- The lower cutting edge of a hole punch. It works with a 6.35 mm round punch in mild steel 6.35 mm thick.
- Datum: the floor of the pocket that it stands on.
- Pocket: 19.05 mm bore, 10.3 mm deep, in a toughened steel post. The floor has an 11 mm hole for the slugs.
- Cutting face: 19.05 mm above the floor.
- Held by a 10-32 cup-point set screw, square to the axis and 4.6 mm above the floor. Its point stops 8.7 mm from the axis. The die must not lift when work sticks to it.
- Load: 44 kN down, up to 60 times a minute, with oil and scale.
- At least 4 mm is to be reground off the face over its life.
- 1,000 a year, plus spares.

An edge that shears steel all day and is reground needs to be hard right through. O1 does that at 60 HRC and moves little in an oil quench. The button is turned, drilled, notched, hardened and ground to 19.03 mm.

The hole is 7.45 mm, which leaves 0.55 mm a side, 8.7% of the stock's thickness. Thinner sheet would want a closer die. The straight land is 6.7 mm deep, so it outlasts 4 mm of regrinding. Below it the hole opens to 8.5 mm and the slug falls free.

The foot, chamfered 0.5 mm, bears on about 160 mm² around the slug hole, at 275 MPa.

A notch 5.2 mm high and 0.8 mm deep takes the set screw. The 2 mm shoulder left under it catches the screw's point if the work pulls the die upward.

CAD program (build123d, mm):

```python
"""Die button."""

from math import radians, tan
from build123d import *

IN = 25.4
UP = (Align.CENTER, Align.CENTER, Align.MIN)
SLIP = 0.02
EDGE, POINT = 0.5, 118  # chamfer round the foot; angle of a drill's point
SEAT_Z = 1.375 * IN
BORE = 3 / 4 * IN  # of the pocket
DIE_Z = 3.5 * IN
DIE_L = 3 / 4 * IN
POCKET_Z = DIE_Z - DIE_L - SEAT_Z
SET_Z = 39.5
TIP_D, DIE_CLEARANCE = 1 / 4 * IN, 1.1  # the die's hole is this much wider than the tip: for 1/4 in mild steel
DIE_LAND, DIE_RELIEF = 7, 8.5  # the land outlasts 3/16 in of regrinding
DIE_FLAT, DIE_FLAT_L, DIE_FLAT_R = 8.7, 5.2, 0.015 * IN


def cone(d, angle=POINT):
    """Length of a point of that diameter and included angle."""
    return d / 2 / tan(radians(angle / 2))


def drilled(d, depth):
    """A blind hole with its drill point, from z = 0 downward."""
    with BuildPart(mode=Mode.PRIVATE) as hole:
        with BuildSketch(Plane.XZ):
            Polygon((0, 0), (0, -depth - cone(d)), (d / 2, -depth), (d / 2, 0), align=None)
        revolve(axis=Axis.Z)
    return hole.part


with BuildPart() as die:
    Cylinder((BORE - SLIP) / 2, DIE_L, align=UP)
    chamfer(die.edges().sort_by(Axis.Z)[0], EDGE)
    Hole((TIP_D + DIE_CLEARANCE) / 2)
    with Locations(Rot(X=180)):
        add(drilled(DIE_RELIEF, DIE_L - DIE_LAND), mode=Mode.SUBTRACT)
    with BuildSketch(Plane.XZ):  # notch for the set screw, whose point stands over the lower shoulder
        with Locations((DIE_FLAT, SET_Z - POCKET_Z)):
            RectangleRounded(BORE, DIE_FLAT_L, DIE_FLAT_R, align=(Align.MIN, Align.CENTER))
    extrude(amount=BORE, both=True, mode=Mode.SUBTRACT)

result = die.part
```
